A carriage lifts and lowers the gripper that pulls shuttlecocks from a hopper, 100 mm up and down, up to 100 times a minute. It runs on two upright 8 mm steel posts, 68 mm apart within a sheet-metal tolerance; the point midway between them is the datum. A connecting rod 8 mm thick works in the middle plane on a 6 mm cross pin 12 mm in front of the posts and 14 mm below the jaws' seat. It leans up to 22° forward and back, and its end sticks up past the seat. Two jaws pivot on M4 shoulder screws 20 mm to each side and 20 mm in front, and close on a 4 mm stop pin 36 mm in front. The shuttle, 101 mm in front, resists with up to 8 N, and the rod can give 26 N. No oil, because of feathers. 800 a year.

The pull acts 89 mm in front of the rod, so the carriage wants to tip on its posts. That sets its height: over 36 mm, 8 N × 89 / 36 gives 20 N at each end of the guide and, at a friction of 0.2, 8 N of drag. Half the height would double the drag and bring the total to 24 N, close to all the rod can give.

It runs dry, so I mill it from acetal, with the outline and upright holes in one setting. The right post has an 8.1 mm bore, which takes the tipping. The left one runs in an 8.4 mm slot open to the side, which stops the carriage from turning about the right post but lets the posts' spacing vary.

An 8.6 mm slot, open at the back, gives the rod room to lean and to reach past the top. The wrist pin is driven in from the left through a 5.95 mm hole. The jaws' M4 threads are 10 mm deep, and the stop pin has a tight 3.95 mm hole.

The model, in CadQuery:

```python
"""Carriage. The jaws' seat is z = 0 and the front faces -y; the point midway between the posts is at x = 0, y = -26."""

import cadquery as cq

PITCH = {3: 0.5, 4: 0.7, 5: 0.8, 6: 1, 8: 1.25, 10: 1.5}  # ISO metric coarse
MOUTH = 0.4
PLAY = 0.1
CORK_L = 25
CORK_H = 316  # the lowest cork's tip
FEED_Y = -38
FEED_H = 147
THROW = 50
ROD_L = 134
ROD_T = 8
POST_X, POST_Y, POST_D, POST_SLOT = 34, -26, 8, 8.4  # the right post guides the carriage; the left one runs in an open slot
CARRIAGE_W, CARRIAGE_Y, CARRIAGE_H, CARRIAGE_SLOT = 88, (-68, -17), 36, -56
JAW_X = 20
JAW_Y = -46
JAW_STOP_Y = -62
JAW_CLEAR = 4
WRIST_H = FEED_H + THROW + ROD_L
JAW_H = CORK_H + CORK_L + JAW_CLEAR
DOWN = (0, 0, -1)
RIGHT = (1, 0, 0)
LEFT = (-1, 0, 0)
BACK = (0, 1, 0)
SIDES = (1, -1)


def seat(body, plane, d, depth):
    """Reamed holes with a lead-in."""
    return (
        body.copyWorkplane(cq.Workplane(plane))
        .pushPoints([(0, 0)])
        .cskHole(d, d + 2 * MOUTH, 90, depth)
    )


def tap(body, places, m, depth):
    """Blind threads, drilled three pitches deeper."""
    return (
        body.copyWorkplane(cq.Workplane("XY"))
        .pushPoints(places)
        .hole(m, depth)
        .pushPoints(places)
        .hole(m - PITCH[m], depth + 3 * PITCH[m])
    )


WRIST_Z = WRIST_H - JAW_H  # on the carriage, whose top is its origin
WRIST_PIN_D, WRIST_PIN_L, JAW_STOP_D, JAW_STOP_DEEP, JAW_TAP, DOWEL_GRIP = 6, 60, 4, 11, 10, 0.05


def carriage_block():
    """The outline, each corner rounded by its third number, with the left post's slot."""
    x, slot = CARRIAGE_W / 2, ROD_T / 2 + 0.3
    corners = [
        (-x, CARRIAGE_Y[1], 3),
        (-x, CARRIAGE_Y[0], 8),
        (x, CARRIAGE_Y[0], 8),
        (x, CARRIAGE_Y[1], 3),
        (slot, CARRIAGE_Y[1], 1),
        (slot, CARRIAGE_SLOT, 4.2),
        (-slot, CARRIAGE_SLOT, 4.2),
        (-slot, CARRIAGE_Y[1], 1),
    ]
    block = cq.Workplane("XY").polyline([c[:2] for c in corners]).close().extrude(-CARRIAGE_H)
    for cx, cy, r in corners:
        corner = cq.selectors.NearestToPointSelector((cx, cy, -CARRIAGE_H / 2))
        block = block.edges("|Z").edges(corner).fillet(r)
    return (
        block.pushPoints([(-x, POST_Y)])
        .slot2D(2 * (x - POST_X + 2) + POST_SLOT, POST_SLOT)
        .cutBlind(-CARRIAGE_H)
    )


carriage = carriage_block()
carriage = seat(carriage, cq.Plane((POST_X, POST_Y, -CARRIAGE_H), RIGHT, DOWN), POST_D + PLAY, CARRIAGE_H)
carriage = seat(carriage, cq.Plane((-CARRIAGE_W / 2, FEED_Y, WRIST_Z), BACK, LEFT), WRIST_PIN_D - DOWEL_GRIP, WRIST_PIN_L + 1)
carriage = tap(carriage, [(s * JAW_X, JAW_Y) for s in SIDES], 4, JAW_TAP)
carriage = carriage.pushPoints([(0, JAW_STOP_Y)]).hole(JAW_STOP_D - DOWEL_GRIP, JAW_STOP_DEEP + 1)

result = carriage
```
